A lever opens the outlet valve of an ice cream machine. Its fixed pivot, the datum, is a 10 mm journal with 3.4 mm between shoulder and washer. A 4 mm pin in the valve's piston moves straight up and down 35 mm to the side of the pivot, from 12.5 mm below to 12.5 mm above it. On the same side, at 70 mm, an actuator's 5 mm pin does the same from -25 to +25 mm and pushes with up to 250 N.

In the piston the lever runs in a slot 3.6 mm wide, which is open at the top and ends 13 mm below the pin; the piston is 24 mm across. Mix and wash water get on it. It works once for every portion sold. 200 a year.

Both pins travel in straight lines while the lever swings 19.7 degrees either way, so their distance along it changes: from 35 to 37.2 mm and from 70 to 74.3 mm. Slots of 4.2 and 5.2 mm width, long enough for that, take up the difference and need no extra links.

The slot and the journal's gap call for 3 mm sheet. Bending is greatest at the piston's pin with the lever tilted fully, since the pins press square to the slots and then lie further apart along it: 250 × 35 / cos² 19.7° = 9,870 N mm. With a 15 mm wide lever, less the slot, that makes 90 MPa, against about 205 MPa yield for 304. Tilted fully, its lower edge reaches 12.3 mm below the pin, inside the 13 mm there.

Round the 10.25 mm pivot hole it widens to 20 mm. It is laser-cut and tumbled, which takes off the burrs.

CAD program (build123d, mm):

```python
"""Draw lever."""

import math
from build123d import *

UP = (0, 0, 1)
BACK = (0, 1, 0)
CUT = Mode.SUBTRACT


def at(x, y, z, way=UP):
    """A place whose z axis looks along way."""
    return Location(Plane((x, y, z), z_dir=way))


def pair(half, middle=0):
    return (middle - half, middle + half)


PISTON_STROKE = 25
LEVER_ARM = 35
LEVER_T = 3
PIVOT_D = 10
LEVER_TILT = math.degrees(math.atan(PISTON_STROKE / 2 / LEVER_ARM))


def drum(places, d, length, mode=Mode.ADD):
    """Cylinders that stand on the places."""
    with Locations(*(places if isinstance(places, list) else [places])):
        Cylinder(d / 2, length, align=(Align.CENTER, Align.CENTER, Align.MIN), mode=mode)


def outline(corners):
    """A face through corners (u, v), or (u, v, radius) where the corner is round."""
    points, runs = [Vector(c[0], c[1]) for c in corners], []
    for k, corner in enumerate(corners):
        p, radius = points[k], corner[2] if len(corner) > 2 else 0
        a, b = (points[k - 1] - p).normalized(), (points[(k + 1) % len(points)] - p).normalized()
        half = math.radians(a.get_angle(b)) / 2
        reach = radius / math.tan(half) if radius else 0
        runs.append((p + a * reach, p + (a + b).normalized() * (radius / math.sin(half) - radius), p + b * reach) if radius else (p, None, p))
    edges = [Edge.make_three_point_arc(*run) for run in runs if run[1] is not None]
    edges += [Edge.make_line(a[2], b[0]) for a, b in zip(runs, runs[1:] + runs[:1]) if (a[2] - b[0]).length > 1e-6]
    return Face(Wire(edges))


def panel(us, vs, radius=0):
    """A rectangle between two pairs of edges."""
    return outline([(us[0], vs[0], radius), (us[1], vs[0], radius), (us[1], vs[1], radius), (us[0], vs[1], radius)])


def prism(face, axis, span, mode=Mode.ADD):
    """Extrudes a face along x (drawn in y, z), y (drawn in x, z) or z (drawn in x, y) between two coordinates."""
    low, high = sorted(span)
    plane = {"x": Plane.YZ.offset(low), "y": Plane.XZ.offset(-high), "z": Plane.XY.offset(low)}[axis]
    extrude(plane * face, amount=high - low, dir=plane.z_dir, mode=mode)


far = 1 / math.cos(math.radians(LEVER_TILT))
with BuildPart() as lever:
    prism(panel((-9, 2 * LEVER_ARM * far + 8), pair(7.5), 7.5), "y", pair(LEVER_T / 2))
    drum(at(0, -LEVER_T / 2, 0, BACK), 2 * PIVOT_D, LEVER_T)
    drum(at(0, -LEVER_T / 2, 0, BACK), PIVOT_D + 0.25, LEVER_T, CUT)
    for reach, pin in ((LEVER_ARM, 4), (2 * LEVER_ARM, 5)):
        r = pin / 2 + 0.1
        prism(panel((reach - r - 0.3, reach * far + r + 0.3), pair(r), r), "y", pair(LEVER_T / 2), CUT)

result = lever.part
```
